The water tank of a robot mop needs a stopper that people pull out and push back by hand before each run.

The neck is a round plastic bore, 12 mm wide at its rim and 0.1 mm wider at its lower end, 5 mm down. Its outside is 15 mm across. It stands in a 33 mm hole in the deck. When the robot's lid is shut, its underside is 2.3 mm above the neck's rim, and the stopper has to fit below that. The water must not slop out when the robot bumps into things or is carried at an angle. The tank is vented elsewhere. It sees tap water and a little floor cleaner. Make it easy to grip with wet fingers. 100,000 a year.

Silicone, pressed in a mould, stays soft in water and mild cleaner and lets a solid ring do the sealing.

The plug's body is 12 mm across, with a bead of 13 mm about 3 mm down the neck. The neck closes the bead and the wall behind it by about 7% in diameter, and their spring makes the seal. The body is hollow from below, so that wall can give and the plug goes in by thumb. Its lower end tapers to 11 mm to find the hole.

An 18 mm flange rests on the neck's rim. It is 2 mm thick, so the shut lid stands 0.3 mm above it and keeps the plug from working out. A tab, 7 mm wide, reaches 14 mm from the centre, inside the 33 mm hole, and gives wet fingers something to pull.

CAD program (CadQuery, mm):

```python
"""Filler plug."""

import cadquery as cq

DRAFT = 1
FILLER_D = 12

r, bead = FILLER_D / 2, 0.5  # the neck closes the bead by about 7% in diameter
plug = (
    cq.Workplane("XZ")
    .polyline([(0, 2), (8.5, 2), (9, 1.5), (9, 0), (r, 0), (r, -1.6), (r + bead, -2.4), (r + bead, -3.4), (r - 0.5, -5),
               (r - 1.6, -5), (r - 1.8, 0), (0, 0)])
    .close()
    .revolve(360, (0, 0), (0, 1))
)

# pull tab
tab = (
    cq.Workplane("XY", origin=(10.5, 0, 1.2))
    .placeSketch(cq.Sketch().rect(7, 7).vertices().fillet(1.5))
    .extrude(0.8, taper=DRAFT)
)

result = plug.union(tab)
```
